- First gear of a toy's spring motor. It takes the drum's torque from a pawl, drives an idler at twice its own speed and works the lamp switch once a turn.
- Datum: the drum's axis; x 0 is the face toward the drum.
- Shaft: 2 mm, knurled, turns with this gear.
- Drum and pawl: the pawl fills x 0 to 2, and its two springy tips reach 7.15 mm radius when free. The drum's end reaches x 2.2.
- Idler pinion: module 0.5, 18 teeth, profile shift +0.1, 13.5 mm away, x 0.4 to 3.7. It is nylon. The idler's larger wheel, 14.7 mm across, fills x 3.7 to 6.4 on the same axis.
- Switch: a leaf spans x 3.9 to 6.1, its near side 2.6 mm from the axis. It must be pushed 1.1 mm to close, then let go.
- The cover's thrust face is at x 6.8.
- Torque 18.7 N mm; 200,000 a year.

Twice the pinion's teeth at 13.5 mm gives 36 teeth of module 0.5. A profile shift of −0.1 balances the pinion's. The tooth load is only 18.7 / 9 = 2.1 N. Acetal suits the nylon idler, since unlike plastics rub with less wear, and it is injection moulded with teeth, ratchet and cam in one piece.

The ratchet hides inside the rim: twelve teeth, 0.45 mm deep from a 7 mm radius, in a recess 2.4 mm deep. That leaves 0.2 mm beyond the drum's end and 1.3 mm of rim under the gear's teeth, or 0.9 mm at the mouth. A cone at the mouth folds the pawl's tips in during assembly.

The hub is the switch's cam, 6.75 mm across and 1 mm off centre. Its surface lies between 2.4 and 4.4 mm from the axis. At 2.4 it frees the leaf; at 4.4 it pushes about 0.7 mm further than closing needs.

The hub ends at x 6.6, which leaves 0.2 mm to the cover. With the 0.2 mm at the drum's end, the gear has 0.4 mm of end play. Its 1.98 mm bore grips the shaft's knurl.

The model, in CadQuery:

```python
"""Drum gear. It has a ratchet inside its rim, and its hub is the cam of the run switch. The drum's axis is the x axis; the face toward the drum, x 0 in the brief, lies at x = 3 here."""

import math
import cadquery as cq

WHEEL_D = 25
AXLE_Y = 14.5
AXLE_Z = WHEEL_D / 2
PRESS_D = 1.98
MODULE = 0.5
BACKLASH = 0.14
DRUM_GEAR, IDLER_PINION = (36, -0.1, 3, 6.4), (18, 0.1, 3.4, 6.7)
IDLER_WHEEL, AXLE_PINION = (28, -0.25, 6.7, 9.4), (14, 0.25, 1.7, 9.6)
AXLE_WHEEL, STEP_PINION = (26, -0.3, -1.3, 1.7), (10, 0.3, -2.2, 2)
STEP_WHEEL, GOVERNOR_PINION = (25, -0.3, -5.2, -2.2), (11, 0.3, -5.2, -2.3)
IDLER_ANGLE, DRUM_ANGLE, STEP_ANGLE, GOVERNOR_ANGLE = 125, 82, 186, 111       # each seen from the shaft before it


def beside(centre, angle, wheel, pinion):
    distance = MODULE * ((wheel[0] + pinion[0]) / 2 + wheel[1] + pinion[1])
    return centre[0] + distance * math.cos(math.radians(angle)), centre[1] + distance * math.sin(math.radians(angle))


AXLE_AT = (AXLE_Y, AXLE_Z)
IDLER_AT = beside(AXLE_AT, IDLER_ANGLE, IDLER_WHEEL, AXLE_PINION)
DRUM_AT = beside(IDLER_AT, DRUM_ANGLE, DRUM_GEAR, IDLER_PINION)
STEP_AT = beside(AXLE_AT, STEP_ANGLE, AXLE_WHEEL, STEP_PINION)
GOVERNOR_AT = beside(STEP_AT, GOVERNOR_ANGLE, STEP_WHEEL, GOVERNOR_PINION)
COVER_BOSS_X = 9.8
END_PLAY = 0.2
WHEEL_ROOM = 7.45
POCKET_D = 22
PAWL_W = 2
PAWL_ARC = 100
RATCHET_TEETH, RATCHET_R, RATCHET_DEPTH = 12, 7, 0.45
RATCHET_MOUTH_R, RATCHET_LEAD = 7.4, 0.6        # a cone that folds the pawl's arms in
CAM_R, CAM_THROW = 3.4, 1       # an eccentric on the drum gear works the run switch
CAM_DRAFT = 0.55
CUP_D = 15


def turned(*profile):
    """A body of revolution about the x axis, through its corners (x, radius)."""
    return cq.Workplane("XY").polyline(profile).close().revolve(360, (0, 0, 0), (1, 0, 0))


def across(x):
    """The workplane at x; its coordinates are (y, z)."""
    return cq.Workplane("YZ", origin=(x, 0, 0))


def polar(radius, degrees):
    return radius * math.cos(math.radians(degrees)), radius * math.sin(math.radians(degrees))


def spur(teeth, shift, start, end):
    """An involute spur gear with a tooth on its first axis."""
    pitch, pressure = MODULE * teeth / 2, math.radians(20)
    base, tip, root = pitch * math.cos(pressure), pitch + MODULE * (0.95 + shift), pitch - MODULE * (1.25 - shift)
    half = (MODULE * (math.pi / 2 + 2 * shift * math.tan(pressure)) - BACKLASH / 2) / (2 * pitch) + math.tan(pressure) - pressure

    def spot(radius, side, k):
        roll = math.acos(min(base / radius, 1))
        return polar(radius, 360 * k / teeth + side * math.degrees(half - math.tan(roll) + roll))

    middle = (base + tip) / 2
    outline = across(start).moveTo(*spot(root, -1, 0))
    for k in range(teeth):
        outline = (
            outline.lineTo(*spot(base, -1, k))
            .threePointArc(spot(middle, -1, k), spot(tip, -1, k))
            .lineTo(*spot(tip, 1, k))
            .threePointArc(spot(middle, 1, k), spot(base, 1, k))
            .lineTo(*spot(root, 1, k))
            .lineTo(*spot(root, -1, k + 1))
        )
    return outline.close().extrude(end - start)


def shaft_hole(start, end, d):
    """A gear's bore with a lead-in at both ends."""
    return turned((start - 0.1, 0), (start - 0.1, d / 2 + 0.4), (start + 0.3, d / 2), (end - 0.3, d / 2), (end + 0.1, d / 2 + 0.4), (end + 0.1, 0))


CASE_WHEELS = [(AXLE_AT, WHEEL_ROOM), (DRUM_AT, POCKET_D / 2 + 0.45), (GOVERNOR_AT, CUP_D / 2 + 0.45), (STEP_AT, WHEEL_ROOM)]
CASE_SIDES = [math.degrees(math.atan2(b[1] - a[1], b[0] - a[0]) - math.acos((p - q) / math.dist(a, b))) for (a, p), (b, q) in zip(CASE_WHEELS, CASE_WHEELS[1:] + CASE_WHEELS[:1])]     # the ways that the flat walls of the motor's case face; the switch sits in the second
SWITCH_ANGLE = CASE_SIDES[1]

*_, start, end = DRUM_GEAR
pitch = 360 / RATCHET_TEETH

cam_tip = COVER_BOSS_X - END_PLAY
cam_r = CAM_R - 0.025
cam_root_r = cam_r + (cam_tip - end) * math.tan(math.radians(CAM_DRAFT))
cam = (
    turned((end, 0), (end, cam_root_r), (cam_tip, cam_r), (cam_tip, 0))
    .faces(">X")
    .chamfer(0.3)
    .translate((0, *polar(CAM_THROW, SWITCH_ANGLE - 90)))
)

ratchet = across(start).moveTo(*polar(RATCHET_R - RATCHET_DEPTH, PAWL_ARC + 0.2 - pitch))
for face in (PAWL_ARC + 0.2 + k * pitch for k in range(RATCHET_TEETH)):
    ratchet = ratchet.threePointArc(
        polar(RATCHET_R - RATCHET_DEPTH / 2, face - pitch / 2), polar(RATCHET_R, face)
    ).lineTo(*polar(RATCHET_R - RATCHET_DEPTH, face))
ratchet = ratchet.close().extrude(PAWL_W + 2 * END_PLAY)

mouth = turned((start, 0), (start, RATCHET_MOUTH_R), (start + RATCHET_LEAD, RATCHET_R - RATCHET_DEPTH - 0.1), (start + RATCHET_LEAD, 0))

result = (
    spur(*DRUM_GEAR)
    .union(cam)
    .cut(ratchet)
    .cut(mouth)
    .cut(shaft_hole(start + PAWL_W + 2 * END_PLAY, COVER_BOSS_X - END_PLAY, PRESS_D))
)
```
